Needed: the bowl that holds the beans on a hand-cranked coffee grinder and lets them slide down to the burrs. All heights are from the wooden deck.

- It stands on a brass neck, 46.4 mm in bore, whose upper edge is at 21.2 mm. The two are joined for good.
- Below the neck, a cast funnel with a bore of 47.2 mm reaches from 7.5 up to 10 mm. The bowl must end inside it, so that no bean escapes.
- A 12 mm post stands in the middle.
- A separate lid hangs from the post. Its skirt is 92.8 mm across and ends at 55.3 mm. The bowl surrounds it without touching.
- Capacity: at least 140 ml below the skirt.
- The rim must be safe to the hand.
- Dry beans, food contact.
- 400 a year, without press tools.

Brass sheet spins well on a mandrel and matches the neck, so the bowl is brass, 0.6 mm thick. Its food contact is to be tested.

The spigot is 45 mm inside and 46.2 mm outside, which leaves a 0.1 mm solder gap in the neck. It ends at 8 mm, 2 mm down inside the funnel. Above the neck the floor slopes out at about 17 degrees and curves into a wall 82 mm across. That width gives about 170 ml. The price is a shallow floor, on which a bean or two may stay.

At 54.5 mm the wall steps out to a ledge, 0.8 mm below the lid's skirt. The rim above it has a bore of 93.8 mm, 0.5 mm clear all round, and overlaps the skirt by 3.7 mm.

The edge is curled outward with a roller into a bead 100.8 mm across, which stiffens the rim and hides the cut edge. Then the bowl is polished.

CAD program (OpenSCAD, mm):

```openscad
// Hopper bowl. Heights are from the spigot's lower end, 8 mm above the deck.

$fn = 180;
ARC_STEP = 3; // degrees per facet in the section's bends

SHEET = 0.6;
SOLDER = 0.1;
NECK_R = 23.2;
RIM_R = 46.9;
SPIGOT_R = NECK_R - SHEET - SOLDER;
// the ledge in the bowl's rim
SEAT_H = 46.5;
RIM_H = 51;
BEAD_R = 1.7;

// corners as [x, y] or [x, y, radius]
BOWL = [
    [SPIGOT_R, 0],
    [SPIGOT_R, 14.5, 2.5],
    [41, 20, 19],
    [41, SEAT_H, 3],
    [RIM_R, SEAT_H, 0.6],
    [RIM_R, RIM_H, BEAD_R]
];
BEAD = [
    [50.4, RIM_H, BEAD_R],
    [50.4, RIM_H - 3.6, BEAD_R],
    [48.5, RIM_H - 3.6]
];

function xy(c) = [c[0], c[1]];
function direction(p, q) = (xy(q) - xy(p)) / norm(xy(q) - xy(p));

// Arc that rounds corner c between its neighbours.
function bend(before, c, after) =
    let (
        a = direction(before, c),
        b = direction(c, after),
        r = c[2],
        turn = acos(a * b),
        side = sign(cross(a, b)),
        setback = r * tan(turn / 2),
        centre = xy(c) - a * setback + side * r * [-a[1], a[0]],
        from = atan2(a[1], a[0]) - side * 90,
        steps = ceil(turn / ARC_STEP)
    )
    [for (i = [0 : steps])
        let (angle = from + side * turn * i / steps)
        centre + r * [cos(angle), sin(angle)]];

// Closed outline through the corners, rounded where a corner has a radius.
module contour(corners) {
    polygon([
        for (i = [0 : len(corners) - 1])
            each (len(corners[i]) < 3
                ? [corners[i]]
                : bend(corners[i - 1], corners[i], corners[i + 1]))
    ]);
}

// Half section of a spun piece, the sheet lying to the right of the profile.
module sheet_section(profile) {
    last = len(profile) - 1;
    runs = [for (i = [0 : last - 1]) direction(profile[i], profile[i + 1])];
    back = [
        for (i = [last : -1 : 0])
            let (
                corner = profile[i],
                a = runs[max(i - 1, 0)],
                b = runs[min(i, last - 1)],
                k = SHEET / (1 + a * b),
                x = corner[0] + k * (a[1] + b[1]),
                y = corner[1] - k * (a[0] + b[0])
            )
            // tighter on right-hand bends, wider on left-hand ones
            len(corner) > 2
                ? [x, y, corner[2] + SHEET * sign(cross(a, b))]
                : [x, y]
    ];
    contour(concat(profile, back));
}

module bowl() {
    rotate_extrude()
        sheet_section(concat(BOWL, BEAD));
}

bowl();
```
